Lower half of a toy gearmotor's case, 20,000 a year. The origin is the middle of the axle, which lies in the seam; x runs lengthwise, z up.
- The upper half covers x from -20 to 60 and y ±10. A groove runs across the rear at the seam: for the first 2.5 mm of height each half ends at x = 58.4. The floor allows 10 mm below the seam.
- Crossing shafts in the seam: a turning 3 mm axle at x = 0, which the nose's weight (1.5 N) presses up into the upper half, and fixed 1.5 x 16 mm pins at x = 10 and 20. Gears reach 8.3 mm from their pins, and from the axle. Hubs on the pins reach y = ±6 at most; a 4.6 mm collar on the axle reaches y = 7.4.
- The middle gear's rim faces -y at y = -1.2 and needs its end play set there.
- The motor is 15.5 mm across with flats 12 mm apart, from x = 32 to 50.6, with a 4.7 mm boss in front. It must not turn or slide.
- Locating pegs, 2 mm thick, come down at (26.5, 6.6) and (-8, -6.6).
- Four 2 x 14 mm screws go up at x = -16.4 and 54.9, y = ±6.4, with flush heads.
- A two-core lead, each core 1.5 mm, leaves at the rear and must be gripped.

Because every shaft lies in the seam, each can rest in a half seat that opens upward. The train is laid in from above, and the shell leaves a two-plate mould without slides. I mould it in ABS with 1.4 mm walls, which leave 8.6 mm of depth for gears of 8.3 mm. Below a groove only 2.5 mm high the rear wall would be 3 mm thick, cool slowly and could show sink marks. So the groove goes on down to z = -8.6, with draft, and leaves 1.4 to 1.5 mm there too. It opens upward, so it needs no slide either.

Pads thicken the walls at the axle, so each bearing is about 2.3 mm long, with 0.1 mm of play. Pads at the two pins stand about 0.2 mm off the longest hubs. A rib beside the middle gear's rim keeps 0.15 mm.

Two cradle ribs grip the motor 0.02 mm tight on each side; its flats keep it from turning, and cross walls at both ends leave it less than 0.1 mm each way.

The screw heads sink 1.8 mm, and 5.8 mm of each screw reaches into the upper half. At the rear the lead passes a half slot. The closed slot is 1.3 mm high, so it squeezes the 1.5 mm cores and takes the pull off the solder.

The model, in build123d:

```python
"""Lower shell."""

import math
from collections import namedtuple
from build123d import *

WALL = 1.5
EDGE = 0.5
DRAFT = 0.5
INSIDE_ROUND = 0.7
RIB = 1.3
PRESS = 0.04  # interference of seats
SCREW_CLEAR = 2.2
SCREW_SINK = 4.2
EAST = (1, 0, 0)
NORTH = (0, 1, 0)
DOWN = (0, 0, -1)
UP = (0, 0, 1)
SIDES = (-1, 1)
Stage = namedtuple("Stage", "module pinion wheel pinion_shift wheel_shift")
WIRE_D = 1.5
LEAD_PINCH = 0.2  # the gearmotor's shells squeeze its lead's insulation
CASE_X, CASE_HALF, CASE_WALL, CASE_CHAMFER = (-20, 60), 10, 1.4, 0.15
CASE_ROOM = CASE_HALF - CASE_WALL
REAR_GROOVE = (1.6, 2.5)
CASE_SCREWS = [(x, side * 6.4) for x in (-16.4, 54.9) for side in SIDES]
CASE_PEGS, PEG = ((26.5, 6.6), (-8, -6.6)), 2
DRIVE_SCREW_SEAT = -8.2
DRIVE_STAGE = Stage(0.5, 8, 32, 0.4, -0.4)
MIDDLE_X = DRIVE_STAGE.module * (DRIVE_STAGE.pinion + DRIVE_STAGE.wheel) / 2
CROWN_X = 2 * MIDDLE_X
DRIVE_PIN = 1.5
DRIVE_PIN_LENGTH = 16
GEAR_HALF = 6
END_PLAY = 0.15
MIDDLE_WHEEL = (-1.2, 1.4)
WHEEL_RECESS = 11.4
BEARING_FACE = 7.6
MOTOR_X = (32, 50.6)
MOTOR_D = 15.5
MOTOR_FLATS = 12
MOTOR_BOSS = 4.7
MOTOR_CRADLES = (36, 47)
AXLE = 3
AXLE_PLAY = 0.1


def level(x, y, z0, z1):
    return Plane((x, y, z0), x_dir=EAST, z_dir=UP if z1 > z0 else DOWN)


def pad(x0, x1, y0, y1, z0, z1, mode=Mode.ADD, taper=DRAFT, r=0):
    """A rectangle drawn at z0 and extruded to z1; draft narrows it on the way."""
    with BuildSketch(level((x0 + x1) / 2, (y0 + y1) / 2, z0, z1)) as outline:
        if r:
            RectangleRounded(abs(x1 - x0), abs(y1 - y0), r)
        else:
            Rectangle(abs(x1 - x0), abs(y1 - y0))
    return extrude(outline.sketch, abs(z1 - z0), taper=taper, mode=mode)


def pocket(x0, x1, y0, y1, z0, z1, taper=0, r=0):
    return pad(x0, x1, y0, y1, z0, z1, Mode.SUBTRACT, taper, r)


def below_mouth(room, mouth):
    """The edges of a room that become inside corners."""
    return [edge for edge in room.edges() if abs(edge.center().Z - mouth) > 0.01]


def rounded_pocket(x0, x1, y0, y1, mouth, floor, r=INSIDE_ROUND, taper=DRAFT):
    """A drafted pocket with round inside corners."""
    with BuildPart() as room:
        pad(x0, x1, y0, y1, mouth, floor, taper=taper)
        fillet(below_mouth(room, mouth), r)
    add(room.part, mode=Mode.SUBTRACT)


def post(x, y, d, z0, z1, mode=Mode.ADD, taper=DRAFT):
    """A circle drawn at z0 and extruded to z1."""
    with BuildSketch(level(x, y, z0, z1)) as outline:
        Circle(d / 2)
    return extrude(outline.sketch, abs(z1 - z0), taper=taper, mode=mode)


def hole(x, y, d, z0, z1, taper=0):
    return post(x, y, d, z0, z1, Mode.SUBTRACT, taper)


def cross_bore(x, d, y0, y1):
    """Half seat for a shaft that lies across the case, in the seam."""
    with BuildSketch(Plane((x, y0, 0), z_dir=NORTH)) as seat:
        Circle(d / 2)
    extrude(seat.sketch, y1 - y0, mode=Mode.SUBTRACT)


CASE_END = CASE_X[1] - REAR_GROOVE[0] - CASE_WALL


def gearmotor_shell(way):
    """What both shells have; way is 1 for the upper and -1 for the lower."""
    skin, floor, into_wall = way * CASE_HALF, way * CASE_ROOM, CASE_ROOM + EDGE
    with BuildPart() as outside:
        pad(*CASE_X, -CASE_HALF, CASE_HALF, 0, skin, r=EDGE + 0.2)
        fillet(outside.faces().sort_by(Axis.Z)[-1 if way > 0 else 0].edges(), EDGE)
        chamfer(outside.faces().sort_by(Axis.Z)[0 if way > 0 else -1].edges(), CASE_CHAMFER)
    add(outside.part)
    pocket(CASE_X[1] - REAR_GROOVE[0], CASE_X[1], -CASE_HALF, CASE_HALF, 0, way * REAR_GROOVE[1])
    # Bearing pads, motor cradle and bosses
    rounded_pocket(CASE_X[0] + CASE_WALL, CASE_END, -CASE_ROOM, CASE_ROOM, 0, floor)
    for side in SIDES:
        pad(-3, 3, side * BEARING_FACE, side * into_wall, floor, 0)
        for x in (MIDDLE_X, CROWN_X):
            pad(x - 2, x + 2, side * (GEAR_HALF + END_PLAY), side * into_wall, floor, 0)
    # A rib beside the middle gear's rim sets its end play
    pad(MIDDLE_X - RIB / 2, MIDDLE_X + RIB / 2, -into_wall, MIDDLE_WHEEL[0] - END_PLAY, floor, way * WHEEL_RECESS / 2)
    for x, y in CASE_SCREWS:
        out_x, out_y = math.copysign(1, x), math.copysign(1, y)
        pad(x - out_x * 2.2, x + out_x * 2.7, y - out_y * 2.2, out_y * into_wall, floor, 0)
    for x, y in CASE_PEGS:
        half = PEG / 2 + (0.2 if way > 0 else RIB)
        pad(x - half, x + half, y - math.copysign(half, y), math.copysign(into_wall, y), floor, 0)
    pad(MOTOR_X[0] - WALL, MOTOR_X[0] - 0.05, -into_wall, into_wall, floor, 0)
    for x in MOTOR_CRADLES:
        pad(x - RIB / 2, x + RIB / 2, -into_wall, into_wall, floor, way * 2)
    pad(MOTOR_X[1] + 0.05, MOTOR_X[1] + WALL, -3, 3, floor, way * 3.5)
    add(motor_can(-PRESS / 2), mode=Mode.SUBTRACT)
    cross_bore(0, AXLE + AXLE_PLAY, -CASE_HALF, CASE_HALF)
    for x in (MIDDLE_X, CROWN_X):
        cross_bore(x, DRIVE_PIN - PRESS / 2, -DRIVE_PIN_LENGTH / 2 - 0.2, DRIVE_PIN_LENGTH / 2 + 0.2)
    with BuildSketch(Plane.YZ.offset(CASE_END - EDGE)) as grip:
        SlotOverall(2 * WIRE_D + LEAD_PINCH, WIRE_D - LEAD_PINCH)
    extrude(grip.sketch, CASE_WALL + 1, mode=Mode.SUBTRACT)


def motor_can(grow=0):
    """The drive motor's outside: a round can with two flats and a bearing boss."""
    with BuildPart() as can:
        with BuildSketch(Plane.YZ.offset(MOTOR_X[0])):
            Circle(MOTOR_D / 2 + grow)
            Rectangle(2 * MOTOR_D, MOTOR_FLATS + 2 * grow, mode=Mode.INTERSECT)
        extrude(amount=MOTOR_X[1] - MOTOR_X[0])
        with BuildSketch(Plane.YZ.offset(MOTOR_X[0])):
            Circle(MOTOR_BOSS / 2 + grow)
        extrude(amount=-WALL - 0.1)
    return can.part


with BuildPart() as shell:
    gearmotor_shell(-1)
    # The rear groove goes on down to the floor, so that the wall behind it is about as thin as the others
    pocket(CASE_X[1] - REAR_GROOVE[0], CASE_X[1] + 1, -CASE_HALF - 1, CASE_HALF + 1, -REAR_GROOVE[1], -CASE_ROOM, DRAFT)
    for x, y in CASE_SCREWS:
        out_x, out_y = math.copysign(1, x), math.copysign(1, y)
        pad(x - out_x * 3.2, x + out_x * 2.7, y - out_y * 3.3, out_y * (CASE_ROOM + EDGE), -CASE_ROOM, DRIVE_SCREW_SEAT + 1.3, taper=0)
        hole(x, y, SCREW_SINK, -CASE_HALF, DRIVE_SCREW_SEAT)
        hole(x, y, SCREW_CLEAR + 0.1, 0, DRIVE_SCREW_SEAT, DRAFT)
    for x, y in CASE_PEGS:
        hole(x, y, PEG + 0.1, 0, -CASE_ROOM, DRAFT)

result = shell.part
```
